- Keeps a gripper's lead screw from turning, and carries the magnet that signals "fully open".
- Datum: the screw's axis.
- Screw end: 6.96 mm across and 7 mm long, with a 3 mm cross hole at half height.
- Guide: an upright slot in anodised aluminium, 24.4 × 11 mm with 4.5 mm corner radii. Its centre is 1.7 mm behind the datum.
- Magnet: 5 mm across, 10 mm long. A reed switch waits behind the slot, its tip 16.5 mm from the datum and 7.5 mm below the cross hole when open.
- When open, the slider stands just above a steel bearing of 14 mm radius, which draws the field away from the switch.
- Torque: 2 N m with the motor stalled. Travel: 35 mm, in grease.
- 600 a year.

The magnet decides the material: a steel slider would short its field. Phosphor bronze does not, and it slides well on anodised aluminium.

The block fills the slot with 0.16 mm of play, so it is 24.24 × 10.84 mm, and 7 mm high like the screw's end. At 2 N m it bears on opposite ends of its flats, about 15 mm apart, with some 130 N each.

The magnet lies flat in a 5.1 mm hole that runs from the screw's bore out through the rear face. Its inner end touches the screw, and its outer pole is 13.5 mm from the axis, almost at the bearing's edge and, measured across, 3 mm short of the switch's tip. A shorter block would leave that pole further in over the steel.

A cross hole takes a 3 mm pin, pressed in, which passes the torque from the screw. The outline is milled from bar, and both holes are drilled across; the pin's is then reamed to 2.98 mm for its press fit.

The model, in build123d:

```python
"""Slider."""

import math
from build123d import *

GLUE = 0.1
PRESS = 0.02
SLIDER_H = 7
ROD_END_D = 7
SLOT = (24.4, 11)
SLOT_X = -1.7
SLOT_R = 4.5
MAGNET = (5, 10)
BASE = (Align.CENTER, Align.CENTER, Align.MIN)
X, Y, Z = Vector(1, 0, 0), Vector(0, 1, 0), Vector(0, 0, 1)


def outline(*corners, plane=Plane.XY):
    """A face round corners, anticlockwise: (x, y), (x, y, fillet), or (x, y, radius, True) to wrap a circle."""
    nodes = [(Vector(*c[:2]), c[2] if len(c) > 2 else 0, len(c) > 3) for c in corners]
    runs = []
    for (a, ra, eye_a), (b, rb, eye_b) in zip(nodes, nodes[1:] + nodes[:1]):
        side = (b - a).normalized().rotate(Axis.Z, math.degrees(math.asin((ra * eye_a - rb * eye_b) / (b - a).length)) - 90)
        runs.append([a + side * ra * eye_a, b + side * rb * eye_b])
    ways, edges = [(b - a).normalized() for a, b in runs], []
    for k, (at, r, eye) in enumerate(nodes):
        if r and not eye:
            back = r * math.tan(math.radians(ways[k - 1].get_angle(ways[k])) / 2)
            runs[k - 1][1], runs[k][0] = at - ways[k - 1] * back, at + ways[k] * back
        if r:
            edges.append(Edge.make_tangent_arc(runs[k - 1][1], ways[k - 1], runs[k][0]))
    return plane * Face(Wire(edges + [Edge.make_line(a, b) for a, b in runs]))


def hole(at, along, d, depth, lead=0):
    with Locations(Plane(at, z_dir=along)):
        Cylinder(d / 2, depth, align=BASE, mode=Mode.SUBTRACT)
        if lead:
            Cone(d / 2 + lead, d / 2, lead, align=BASE, mode=Mode.SUBTRACT)


def prism(face, along, length, mode=Mode.ADD):
    extrude(face, amount=length, dir=along, mode=mode)


def slot_plan(play, z):
    a, b, r = (SLOT[0] - play) / 2, (SLOT[1] - play) / 2, SLOT_R
    return outline((SLOT_X + a, -b, r), (SLOT_X + a, b, r), (SLOT_X - a, b, r), (SLOT_X - a, -b, r), plane=Plane.XY.offset(z))


with BuildPart() as p:
    prism(slot_plan(0.16, 0), Z, SLIDER_H)
    hole((0, 0, 0), Z, ROD_END_D, SLIDER_H)
    hole((0, -SLOT[1], SLIDER_H / 2), Y, 3 - PRESS, 2 * SLOT[1])
    hole((0, 0, SLIDER_H / 2), -X, MAGNET[0] + GLUE, SLOT[0])

result = p.part
```
